This link joins a toy wagon to the magnet drum that couples it to the next. Datum: its upright 1.6 mm pivot pin, at the floor of an ABS pocket. The pocket is 7.6 mm high, 2.9 mm in radius behind the pin, and opens to y = ±4.5 at x = 3.5, where its walls end at y = ±6. The link must swing 25 degrees each way. The drum is ABS, 8.4 mm across and 8 mm long, and must spin freely about a crosswise axis at z = 4.6 on a like pin, 10.6 mm between its 3 mm wide ends. One drum end may have a moulding stub, up to 0.3 mm proud, 2.8 mm off the axis. Buffers reach x = 8.8, and nothing may pass x = 17 with the link straight. Drums must touch first, and a child needs a finger hold to part them. It pulls 5 N in play and 90 N in a safety test. 400,000 a year, two per wagon.

Both joints rub on ABS, so the link is moulded in acetal, which slides well on it. The eye is 5.2 mm across and 7.2 mm high, which leaves 0.4 mm of play in the pocket. A flat on its back keeps the gate's stub off the pocket wall.

The fork starts 6.4 mm from the pin, so at full swing it clears the pocket's walls by 0.7 mm. Its cheeks leave the drum about 0.5 mm of side play. The drum's axis lies at x = 12.6, so the drum stands 0.4 mm ahead of the slanted finger tab below it and touches first. A lip and a rib cradle the drum 0.3 mm clear, in line for its pin.

A ring groove 0.25 mm deep in both cheeks lets the stub pass, whichever way round the drum goes in. Its 30 degree ramps let the warm cheeks spring off the tool.

At 90 N each cheek bears on the pin with 45 / (1.6 x 0.86) = 33 N/mm². The arm is cored to 1.4 mm walls.

CAD program (CadQuery, mm):

```python
"""Coupler holder. An eye for the upright hinge pin, a hollow arm, and a fork with the slanted uncoupling tab.

Origin on the upright pin's axis, at the eye's underside, which is 0.2 above the pocket's floor.
"""

from math import acos, cos, pi, radians, sin, sqrt, tan
import cadquery as cq

GAP = 0.2
GATE_STUB = 0.5  # the most that a gate's stub stands proud
PLAY = 0.25  # running clearance of mouldings on the hinge pins
DRAFT = 0.5
SLOPE = tan(radians(DRAFT))
WALL = 1.3
EASE = 0.2
ROUND = 0.3
POCKET_H = 7.6
EYE_D, EYE_H = 5.2, POCKET_H - 2 * GAP
EYE_FLAT = EYE_D / 2 - GATE_STUB
FORK_X, FORK_BACK, FORK_W, FORK_GAP, FORK_NOSE, FORK_H = 6.4, 1.6, 11.2, 8.4, 14, 7.6
TAB_X, TAB_ROOT, TAB_DROP, TAB_LIP, TAB_T = 16.4, 14.2, 2.7, 0.8, 1.2
DRUM_X = 12.6
DRUM_Z = 4.4
DRUM_D = 8.4
CRADLE_X, CRADLE_H, CRADLE_GAP = 9.8, 3, 0.3  # cradle and pocket hold drum and eye in line for the rivets
GROOVE_W, GROOVE_H, GROOVE_RAMP = 2, 0.25, 30  # shallow and ramped, so that the cheeks spring off the tool
HINGE_D = 1.6
HINGE_SPAN = 10.2
WASHER_D = 3
RIVET_HEAD_H = 0.5
RIVET_HOLE, RIVET_RECESS, BEARING_R = HINGE_D + 0.1, WASHER_D + GAP, (HINGE_D + PLAY) / 2
CASE_T = 1
GATE_X = -2.8


def rivet_seat():
    """Hole for a hinge pin, along z about its middle, with recesses for head and washer."""
    recess = cq.Workplane("XY", origin=(0, 0, HINGE_SPAN / 2)).circle(RIVET_RECESS / 2).extrude(2 * RIVET_HEAD_H)
    return (
        cq.Workplane("XY")
        .circle(RIVET_HOLE / 2)
        .extrude(HINGE_SPAN / 2, both=True)
        .union(recess)
        .union(recess.mirror("XY"))
    )


lean = (TAB_X - FORK_NOSE) / (FORK_H + TAB_DROP)
foot = [(TAB_ROOT, 0), (TAB_X - TAB_T, -TAB_DROP), (TAB_X, -TAB_DROP)]
lip, wall = TAB_X - (TAB_DROP + TAB_LIP) * lean, FORK_X + FORK_BACK / 2
rib = [(wall, 0), (CRADLE_X, 0), (CRADLE_X, CRADLE_H), (wall, CRADLE_H)]

part = (
    cq.Workplane("XZ")
    .polyline([(FORK_X, 0), *foot, (FORK_NOSE, FORK_H), (2 * DRUM_X - FORK_NOSE, FORK_H), (FORK_X + EYE_H * SLOPE, EYE_H)])
    .close()
    .extrude(FORK_W / 2, both=True)
)

# room for the drum
room = (
    cq.Workplane("XY")
    .moveTo(FORK_X + FORK_BACK, 0)
    .rect(TAB_X, FORK_GAP, centered=(False, True))
    .extrude(FORK_H, taper=-DRAFT)
)
part = part.cut(room)

# the stub of the drum's gate runs in a ring groove of either cheek
ramp = GROOVE_H / tan(radians(GROOVE_RAMP))
cheek = FORK_GAP / 2 + DRUM_Z * SLOPE
groove = (
    cq.Workplane("XY", origin=(DRUM_X, 0, DRUM_Z))
    .polyline([
        (GATE_X - GROOVE_W / 2 - ramp, cheek - GROOVE_H),
        (GATE_X + GROOVE_W / 2 + ramp, cheek - GROOVE_H),
        (GATE_X + GROOVE_W / 2 - ramp, cheek + GROOVE_H),
        (GATE_X - GROOVE_W / 2 + ramp, cheek + GROOVE_H),
    ])
    .close()
    .revolve(360, (0, 0, 0), (0, 1, 0))
)
part = part.cut(groove).cut(groove.mirror("XZ"))

# the drum's cradle: the tab's lip, then a rib on the back wall
drum = cq.Workplane("XZ").moveTo(DRUM_X, DRUM_Z).circle(DRUM_D / 2 + CRADLE_GAP).extrude(FORK_W, both=True)
for outline, width in (([*foot, (lip, TAB_LIP), (TAB_ROOT, TAB_LIP)], FORK_W), (rib, CASE_T)):
    part = part.union(cq.Workplane("XZ").polyline(outline).close().extrude(width / 2, both=True).cut(drum))

part = part.cut(rivet_seat().rotate((0, 0, 0), (1, 0, 0), 90).translate((DRUM_X, 0, DRUM_Z)))

# a flat keeps the gate's stub off the beam's pocket
eye_r = EYE_D / 2
flat_y = sqrt(eye_r**2 - EYE_FLAT**2)
middle = (acos(EYE_FLAT / eye_r) + pi / 2) / 2
arc_x, arc_y = -eye_r * cos(middle), eye_r * sin(middle)
eye = (
    cq.Workplane("XY")
    .moveTo(wall, -eye_r)
    .lineTo(wall, eye_r)
    .lineTo(0, eye_r)
    .threePointArc((arc_x, arc_y), (-EYE_FLAT, flat_y))
    .lineTo(-EYE_FLAT, -flat_y)
    .threePointArc((arc_x, -arc_y), (0, -eye_r))
    .close()
    .extrude(EYE_H, taper=DRAFT)
)
part = part.union(eye)

# core-out
core = (
    cq.Workplane("XY")
    .moveTo(EYE_D / 2, 0)
    .rect(FORK_X - EYE_D / 2, EYE_D - 2 * WALL - EASE, centered=(False, True))
    .extrude(FORK_H, taper=-DRAFT)
)
part = part.cut(core)

result = (
    part.copyWorkplane(cq.Workplane("XY", origin=(0, 0, EYE_H)))
    .pushPoints([(0, 0)])
    .cskHole(2 * BEARING_R, 2 * (BEARING_R + ROUND), 90)
)
```
